300 a year: a lever-operated screw that pushes a wedge to clamp a rotary table, and pulls the wedge back when released.

Depths run inward from the front face of the rib that holds it. A fixed bush has an M10 thread from 1 to 27 mm. The bush is fitted over the screw's inner end. When locked, the wedge's rear end stands at 30 mm. It has a T-slot across it: a throat 6 mm wide through a 2.5 mm lip, then a space 8.5 mm wide and 3.1 mm high, whose floor takes the push.

A separate lever has a 7.54 mm stem, of which 12 mm sits in the screw's head. Its knob is centred 59 mm outside that head and must end up 65 mm from the screw's axis, with 30 mm of finger room above the rib. The hand gives up to 150 N, and the push comes to about 8 kN. Coolant and chips are always present.

One piece has to push hard, pull lightly and carry the lever. The hand gives 150 N × 0.065 m = 9.8 N m. With friction of 0.12, thread and tip resist with arms of 0.87 and 0.32 mm, so the push is 9.8 / 0.00119 = 8.2 kN.

The inner end is a button 8 mm across and 3 mm thick on a 5.5 mm neck. It slides sideways into the wedge's T-slot, and it passes the 8.5 mm core of the bush's thread, so the bush can go on over it.

The neck is the weakest section: 8,200 / 23.8 = 345 MPa in compression. C45 would be about at its yield point, so the screw is turned from 42CrMo4. Chrome plating protects it from coolant.

The 18 mm ball sits 23 mm in front of the rib. Its 7.5 mm hole grips the stem by 0.04 mm and rises 17°, which keeps the knob more than 30 mm off the rib.

The model, in CadQuery:

```python
"""Clamp screw."""

import math
import cadquery as cq

END_PLAY = 0.1
WEDGE_Z = (-99, -30)
CLAMP_BUSH_Z = (-27, -1)
BUTTON = (8, 3)
BUTTON_NECK = 5.5
WEDGE_LIP = 2.5
BALL_D = 18
LEVER_SEAT = 7.5
LEVER_RISE = 17

CLAMP_BALL = 23

WEDGE_HEAD = (BUTTON[0] + 0.5, BUTTON[1] + END_PLAY)
BUTTON_Z = WEDGE_Z[1] - WEDGE_LIP - WEDGE_HEAD[1]


def turn(points):
    """A turned piece, from its half section through (diameter, z)."""
    return (
        cq.Workplane("XZ")
        .polyline([(d / 2, z) for d, z in points])
        .close()
        .revolve(360, (0, 0, 0), (0, 1, 0))
    )


def ball_head(ball):
    flat = cq.Workplane("XY", origin=(0, 0, ball + 8)).rect(2 * BALL_D, 2 * BALL_D).extrude(BALL_D)
    return (
        cq.Workplane("XY")
        .sphere(BALL_D / 2)
        .rotate((0, 0, 0), (0, 0, 1), 180)
        .translate((0, 0, ball))
        .cut(flat)
    )


def lever_hole(ball, depth=13):
    rise = math.radians(LEVER_RISE)
    place = cq.Plane(origin=(0, 0, ball), xDir=(0, 1, 0), normal=(math.cos(rise), 0, math.sin(rise)))
    return (
        cq.Workplane(place)
        .workplane(offset=BALL_D / 2 - depth)
        .circle(LEVER_SEAT / 2)
        .extrude(depth + 1)
    )


CLAMP_THREAD = (CLAMP_BUSH_Z[0], -2)

tip = BUTTON_Z + END_PLAY / 2
screw = turn([
    (0, tip), (BUTTON[0], tip), (BUTTON[0], tip + BUTTON[1]), (BUTTON_NECK, tip + BUTTON[1]), (BUTTON_NECK, CLAMP_THREAD[0]),
    (10 - 2, CLAMP_THREAD[0]), (10, CLAMP_THREAD[0] + 1),  # chamfer 1
    (10, CLAMP_THREAD[1]), (7.8, CLAMP_THREAD[1]), (7.8, 2), (10, 2), (10, CLAMP_BALL), (0, CLAMP_BALL),
])

result = screw.union(ball_head(CLAMP_BALL)).cut(lever_hole(CLAMP_BALL))
```
